Job: the moving table of a ball screw axis. It joins the screw's nut and two ball bushes to the customer's fixture.

Origin on the screw axis at mid-length; x along the travel, toward the motor, z up.
- Bushes: 21 x 47 mm, on 12 mm shafts at y = ±28.5, z = 0, to be held without squeezing.
- Nut: 28 mm body, 42 long, on a 16 mm screw. At its motor-side end, two opposite lugs, 9 wide and 6 thick, take M4 x 12 screws on a 38 mm circle. The lugs may point at any angle.
- Fixture: top face at z = 16, M5 threads at x = ±15, y = ±30.
- The bed's top is at z = −20. Length up to 70 mm, width up to 90. Nothing may project at the ends, which meet hard stops.

Loads: 500 N down, 300 N along x at the top face, and 2,150 N along the screw when stalled. Volume: 1,200 a year.

Three parallel bores decide this part, so it is milled from 6061-T6 and all three are cut in one set-up. The block is 50 x 80 x 32 mm and clears the bed by 4.

The bush seats are 21.03 mm: room for retaining compound, fed through a 3 mm hole in each side. Each bush rests on a shoulder. About 1 mm of wall stays outside it.

The lugs need pockets. Flat, these would cut the bush seats; upright, they would break through the top. At 33° they leave 0.85 mm above and about 1 mm beside the bush. They are 10.5 deep, which sinks the screw heads 0.5 below the end face.

The fixture threads lie over the bushes. They stop at 4.5 mm, 1 mm above the seat, so that a screw that is too long binds before it touches the bush. Two more M5 threads, 30 apart across the middle, are 6 mm deep.

CAD program (CadQuery, mm):

```python
"""Carriage. Its middle lies on the screw's axis."""

import math
import cadquery as cq

WIDTH = 80
SHAFT_Y = 28.5  # 29 would leave only 0.5 of wall beside the bushes
CORNER_R = 0.8  # outline corners of the milled pieces
EDGE = 0.4  # broken edges
LEAD_IN = 0.4  # mouths of seats and threads
M4, M5 = 4, 5
PITCH = {M4: 0.7, M5: 0.8}
DRILL_ANGLE = 140
BUSH_D = 21
BUSH_L = 47
CARRIAGE_L = 50
CARRIAGE_H = 32
TABLE_PITCH_X = 30
TABLE_PITCH_Y = 60
TABLE_MID_PITCH = 30
TABLE_THREAD_L = 4.5  # ends 1 above the bush, so a screw that is too long binds before it gets there; each bears 7 kN
TABLE_DRILL_L = 8  # the core holes open into the bush seats
TABLE_MID_THREAD_L = 6
TABLE_MID_DRILL_L = 8
BUSH_LEAD_IN = 0.3
BUSH_SEAT_D = BUSH_D + 0.03  # F7, with room for the retaining compound that holds the bush without squeezing it
BUSH_SEAT = (CARRIAGE_L + BUSH_L) / 2  # the bush lies in the middle
PASSAGE_D = 19  # for screw and shafts, at the end away from the motor
LOBE_PLAY = 0.3
LOBE_DEEP = 10.5
NUT_SEAT = 47
NUT_THREAD_L = 7.2
NUT_DRILL_L = 9
SIDE_HOLE_D = 3  # the retaining compound is fed in here, clear of the bush's seals
SIDE_HOLE_Z = 6
SIDE_HOLE_L = 7
NUT_D = 28
NUT_PCD = 38
LUG_W = 9
LUG_ANGLE = 33  # from the plane of the shafts


def lug_places():
    """The ball nut's two screws, as (y, z) from the screw's axis."""
    y, z = NUT_PCD / 2 * math.cos(math.radians(LUG_ANGLE)), NUT_PCD / 2 * math.sin(math.radians(LUG_ANGLE))
    return [(y, z), (-y, -z)]


def turned(points):
    """The solid of an (r, z) profile turned about the z axis."""
    return cq.Workplane("XZ").polyline(points).close().revolve(360, (0, 0, 0), (0, 1, 0)).val()


def seat(d, depth, lead_in=LEAD_IN):
    """A flat-bottomed bore with a lead-in."""
    return turned([(0, 0), (0, -depth), (d / 2, -depth), (d / 2, -lead_in), (d / 2 + lead_in, 0)])


def blind_hole(d, core, depth, drill_l, lead_in=LEAD_IN):
    """A tapped or reamed hole with the rest of its core hole and the drill's point below it."""
    point = core / 2 / math.tan(math.radians(DRILL_ANGLE / 2))
    return turned([(0, 0), (0, -drill_l - point), (core / 2, -drill_l), (core / 2, -depth), (d / 2, -depth), (d / 2, -lead_in), (d / 2 + lead_in, 0)])


def blind_thread(d, thread_l, drill_l):
    return blind_hole(d, d - PITCH[d], thread_l, drill_l)


end, top = CARRIAGE_L / 2, CARRIAGE_H / 2
shaft_places = [(-SHAFT_Y, 0), (SHAFT_Y, 0)]
end_face = cq.Workplane("YZ", origin=(end, 0, 0))
lobe_floor = cq.Workplane("YZ", origin=(end - LOBE_DEEP, 0, 0))
top_face = cq.Workplane("XY", origin=(0, 0, top))

carriage = (
    cq.Workplane("XY")
    .box(CARRIAGE_L, WIDTH, CARRIAGE_H)
    .edges("|Z").fillet(CORNER_R)
    .faces("|Z").edges().chamfer(EDGE)
)

# seats of the ball bushes
bush_seat = seat(BUSH_SEAT_D, BUSH_SEAT, BUSH_LEAD_IN)
carriage = carriage.cut(end_face.pushPoints(shaft_places).eachpoint(bush_seat.moved, True))
carriage = carriage.copyWorkplane(end_face).pushPoints(shaft_places).hole(PASSAGE_D)

# seat H7 of the ball nut
nut_seat = seat(NUT_D, NUT_SEAT)
carriage = carriage.cut(end_face.pushPoints([(0, 0)]).eachpoint(nut_seat.moved, True))
carriage = carriage.copyWorkplane(end_face).pushPoints([(0, 0)]).hole(PASSAGE_D)

# lobes for the nut's lugs and screw heads
lobe_w = LUG_W + 2 * LOBE_PLAY
carriage = carriage.cut(end_face.slot2D(NUT_PCD + lobe_w, lobe_w, LUG_ANGLE).extrude(-LOBE_DEEP))
nut_thread = blind_thread(M4, NUT_THREAD_L, NUT_DRILL_L)
carriage = carriage.cut(lobe_floor.pushPoints(lug_places()).eachpoint(nut_thread.moved, True))

table_thread = blind_thread(M5, TABLE_THREAD_L, TABLE_DRILL_L)
carriage = carriage.cut(top_face.rarray(TABLE_PITCH_X, TABLE_PITCH_Y, 2, 2).eachpoint(table_thread.moved, True))
table_mid_thread = blind_thread(M5, TABLE_MID_THREAD_L, TABLE_MID_DRILL_L)
carriage = carriage.cut(top_face.rarray(1, TABLE_MID_PITCH, 1, 2).eachpoint(table_mid_thread.moved, True))

for plane, way in (("XZ", -1), ("ZX", 1)):
    side_face = cq.Workplane(plane, origin=(0, way * WIDTH / 2, SIDE_HOLE_Z))
    carriage = carriage.cut(side_face.circle(SIDE_HOLE_D / 2).extrude(-SIDE_HOLE_L))

result = carriage
```
